Design the small gear that drives a polishing head at up to 60 rpm, slowing the motor's gearbox by 2.5 to 1. It meshes at 126 mm centres with a nitrided steel gear of 60 teeth, module 3, 20° pressure angle and 30 mm face, whose teeth are thinned by 0.1 mm, and the pair needs 0.2 mm of backlash. It sits on a 22 mm shaft with a 6 mm wide key, between a 32 mm shoulder and the shaft's end 30 mm away; the head takes 110 N m in steady work and 300 N m at the servo's peak, oil is dripped on the gears, and 160 pinions a year are needed.

Centres of 126 mm and module 3 leave 2 × 126 / 3 − 60 = 24 teeth, which is also the 2.5 to 1 asked for. The face is 30 mm wide, as on the gear, and fills the shaft from shoulder to end.

The pinion sees 110 / 2.5 = 44 N m, or 1.2 kN at its 36 mm pitch radius. With a form factor of 0.34 that bends a tooth with 1220 / (30 × 3 × 0.34) = 40 MPa, and with about 110 MPa at the servo's peak. Wear matters more than strength, so I take 42CrMo4 and nitride it after hobbing. Nitriding distorts little, and the teeth need no grinding; only the bore and both faces are ground.

Each tooth is 0.1 mm thin, which gives the backlash together with the gear. The bore is 22.03 mm, so the pinion slides on by hand. The keyway has 0.5 mm corner radii against cracks and lies under a tooth gap, where 18 mm of metal still covers it.

CAD program (CadQuery, mm):

```python
"""Pinion."""

import math
import cadquery as cq

PINION_KEYWAY_DEPTH = 2.8
HUB_PLAY = 0.03  # of gear and pinion on their seats
KEYWAY_CORNER = 0.5
MODULE = 3
PINION_TEETH = 24
FACE_W = 30
BACKLASH = 0.2
PLANET_D = 22  # output shaft j6
PLANET_F = 6  # key width


def polar(radius, angle):
    return radius * math.cos(math.radians(angle)), radius * math.sin(math.radians(angle))


def spur_outline(teeth, phase=0):
    """Involute teeth of 20 degrees; the first tooth's middle lies at the phase angle."""
    pitch = MODULE * teeth / 2
    base, root, tip = pitch * math.cos(math.radians(20)), pitch - 1.25 * MODULE, pitch + MODULE

    def half_tooth(radius):
        involute = lambda r: math.tan(math.acos(base / r)) - math.acos(base / r)
        return math.degrees((math.pi * MODULE - BACKLASH) / (4 * pitch) + involute(pitch) - involute(radius))

    flank = [base + (tip - base) * share for share in (0, 0.1, 0.3, 0.6, 1)]
    step = 360 / teeth
    outline = cq.Workplane("XY").moveTo(*polar(root, phase - half_tooth(base)))
    for k in range(teeth):
        middle = phase + k * step
        rising, falling = ([polar(r, middle + side * half_tooth(r)) for r in flank] for side in (-1, 1))
        gap = [polar(root, middle + turn) for turn in (half_tooth(base), step / 2, step - half_tooth(base))]
        outline = (
            outline.lineTo(*rising[0])
            .spline(rising[1:], includeCurrent=True)
            .threePointArc(polar(tip, middle), falling[-1])
            .spline(falling[-2::-1], includeCurrent=True)
            .lineTo(*gap[0])
            .threePointArc(gap[1], gap[2])
        )
    return outline.close()


reach = PLANET_D / 2 + PINION_KEYWAY_DEPTH
keyway = (
    cq.Workplane("XY")
    .center(0, -reach / 2)
    .rect(PLANET_F + HUB_PLAY, reach)
    .extrude(FACE_W)
    .edges("|Z")
    .fillet(KEYWAY_CORNER)
)
bore = cq.Workplane("XY").circle((PLANET_D + HUB_PLAY) / 2).extrude(FACE_W)

result = spur_outline(PINION_TEETH, 180 / PINION_TEETH).extrude(FACE_W).cut(bore).cut(keyway)
```
